The hollow cross beam of a bulldozer's blade frame is open at both ends, and mud and water would collect in it and rust it from inside. A cap has to close each end for good. The beam's inside is nominally 260 mm wide and 360 mm high, with 20 mm corner radii, and hot-finished section varies by a few millimetres. The end of the beam is the datum: the first 10 mm inside it stay free for joining. The cap carries no working load, only knocks from stones. For 12 machines, 24 are needed a year.

Since the beam's inside varies, a cap cut to its nominal size would sometimes jam. This one is 257 × 357 mm, 3 mm less each way. That alone is not always enough: the section may be 1% under size, which is 4 mm on its height of 400 mm and leaves only 356 mm inside. So the beam is measured on delivery, and where its inside is not 260 × 360 mm, the cap is cut 3 mm less each way than measured. It is pushed against two of the walls, and the weld bridges the gap along the others.

Its corners have a 25 mm radius, larger than the beam's 20 mm, so they do not ride up in the corners and hold the cap off the walls.

It is laser-cut from 10 mm S355, the beam's own steel, and welds to it without special care. That thickness stands knocks from stones and a full weld all round without burning through. There are no holes, as the beam is to stay sealed.

The model, in FreeCAD:

```python
"""Beam cap. z runs along the beam; the origin is on the beam's middle line and at half the cap's thickness, 15 mm inside the beam's end."""

import FreeCAD as App
import Part
from FreeCAD import Vector

FIT_UP = 3  # the cap is this much smaller each way than the beam's inside, as measured on delivery
CROSS_BEAM = (300, 400, 20)


def block(x0, x1, y0, y1, z0, z1, r):
    """A box with its upright edges rounded to r."""
    box = Part.makeBox(x1 - x0, y1 - y0, z1 - z0, Vector(x0, y0, z0))
    upright = [e for e in box.Edges if e.BoundBox.ZLength > (z1 - z0) / 2]
    return box.makeFillet(r, upright)


def section_cap(w, h, wall):
    return block(wall - w / 2, w / 2 - wall - FIT_UP, wall - h / 2, h / 2 - wall - FIT_UP, -5, 5, 1.25 * wall)


result = section_cap(*CROSS_BEAM)
Part.show(result)
```
